- Job: gives a walking robot's foot its grip on smooth indoor floors.
- Datum: the point under the ankle; x outward, y backward, mm. Corners are x,y,radius.
- It covers the underside of an aluminium foot plate with this outline: -47,78,12; -47,-75,8; -54,-85,10; -54,-152,24; 64,-152,36; 64,-92,14; 53,-77,8; 42,22,10; 61,37,10; 61,78,18.
- The plate's large window: -27,26,6; -27,-74,8; -37,-88,10; -37,-134,12; 47,-134,20; 47,-98,12; 33,-80,10; 27,-30,20; 27,26,6.
- Its heel window: x -32 to 46, y 50 to 62, radius 5.
- Hollows in its underside, which this part covers: four round recesses for optional force sensors, 26 across and 1.5 deep, at -18,-143; 20,-143; -20,70; 22,70; and six round-ended pockets, 4.35 deep, here by the centres of their ends and their width: -45.5,-94 to -44.5,-128, 11; 55.5,-100 to 53,-124, 11; -37,4 to -37,24, 13; -18,38 to 18,38, 15; -39.5,50 to -39.5,65, 9; 53,43 to 53.5,62, 9.
- Four screws with 5.5 mm heads, sunk in the plate at x ±33, y -33.5 and 38.1, must come out with this part in place.
- The other foot's plate is a mirror image.
- Load: 110 N on one foot.
- Needed: 80 a year.

Grip and free access to the screws are all that is asked, so this is a flat piece of rubber, laser-cut from 2 mm sheet. It follows the plate's outline and both windows, so no rubber stands out past the plate. But the sensor recesses are wider than the rails they lie in, 18 mm at the toe and 16 mm at the heel, and run out at both edges. There the sole's edge has nothing to bond to for 19 to 20 mm at a time, and could catch and peel. Where no sensor is fitted, a 1.5 mm filler of hard plastic, cut flush with the rail's edges, must be glued into each recess before the sole goes on.

The remaining area is about 12,000 mm². The plate's recesses and pockets leave about 8,200 mm² of it backed by metal, and 110 N on that gives roughly 0.013 MPa. At that pressure 2 mm of rubber hardly yields, and the ankle doesn't rock on it.

Four 8 mm holes leave 1.25 mm all round the 5.5 mm screw heads, so the screws come out without disturbing the bond. With no recess or bevel on either face, the same piece is turned over for the other foot, and one cutting file serves both.

The part in OpenSCAD (millimetres):

```openscad
// Sole.

$fn = 180;

LEG_SHEET = 2.66;
PLATE = 6.35;
LARGE_PROUD = 7;
BEARING_GAP = LARGE_PROUD - PLATE;  // a disc stands this far out of the plate that carries its servo
FORK_IN = 27;
FORK_OUT = FORK_IN + LEG_SHEET;
FRONT_UPRIGHT_Y = FORK_OUT + BEARING_GAP;
SOLE = 2;
SOLE_HOLE = 8;
FOOT_OUTLINE = [[-47, 78, 12], [-47, -75, 8], [-54, -85, 10], [-54, -152, 24], [64, -152, 36], [64, -92, 14], [53, -77, 8], [42, 22, 10], [61, 37, 10], [61, 78, 18]];
FOOT_WINDOW = [[-27, 26, 6], [-27, -74, 8], [-37, -88, 10], [-37, -134, 12], [47, -134, 20], [47, -98, 12], [33, -80, 10], [27, -30, 20], [27, 26, 6]];
HEEL_WINDOW = [[-32, 62, 5], [-32, 50, 5], [46, 50, 5], [46, 62, 5]];
UPRIGHT_SCREW_X = 33;
STUB_FLANGE = 4;
STUB_STEP = 0.5;
STUB_FLOAT = 0.8;
REAR_UPRIGHT_Y = FORK_OUT + STUB_FLANGE + STUB_STEP + STUB_FLOAT;
eps = 0.01;

function xy(c) = [c[0], c[1]];
function unit(v) = v / norm(v);

// The arc of radius r that rounds corner p between its neighbours a and b.
function corner_arc(a, p, b, r) =
    let (
        u = unit(a - p),
        v = unit(b - p),
        angle = acos(u * v),
        centre = p + unit(u + v) * r / sin(angle / 2),
        from = p + u * r / tan(angle / 2) - centre,
        start = atan2(from[1], from[0]),
        sweep = (u[0] * v[1] - u[1] * v[0] < 0 ? 1 : -1) * (180 - angle),
        steps = max(2, ceil($fn * abs(sweep) / 360))
    )
    [for (i = [0 : steps])
        let (t = start + sweep * i / steps)
        centre + r * [cos(t), sin(t)]];

// A polygon with rounded corners: x, y and the corner's radius.
module outline(corners) {
    n = len(corners);
    polygon([
        for (i = [0 : n - 1])
            each corner_arc(
                xy(corners[(i + n - 1) % n]),
                xy(corners[i]),
                xy(corners[(i + 1) % n]),
                corners[i][2]
            )
    ]);
}

UPRIGHT_YS = [-FRONT_UPRIGHT_Y - PLATE / 2, REAR_UPRIGHT_Y + PLATE / 2];
FOOT_SCREWS = [for (y = UPRIGHT_YS, s = [-1, 1]) [s * UPRIGHT_SCREW_X, y]];

module foot_outline() {
    difference() {
        outline(FOOT_OUTLINE);
        outline(FOOT_WINDOW);
        outline(HEEL_WINDOW);
    }
}

module sole() {
    difference() {
        linear_extrude(height = SOLE)
            foot_outline();
        for (p = FOOT_SCREWS)
            translate([p[0], p[1], -eps])
                cylinder(h = SOLE + 2 * eps, d = SOLE_HOLE);  // the foot's screws come out with the sole on
    }
}

sole();
```
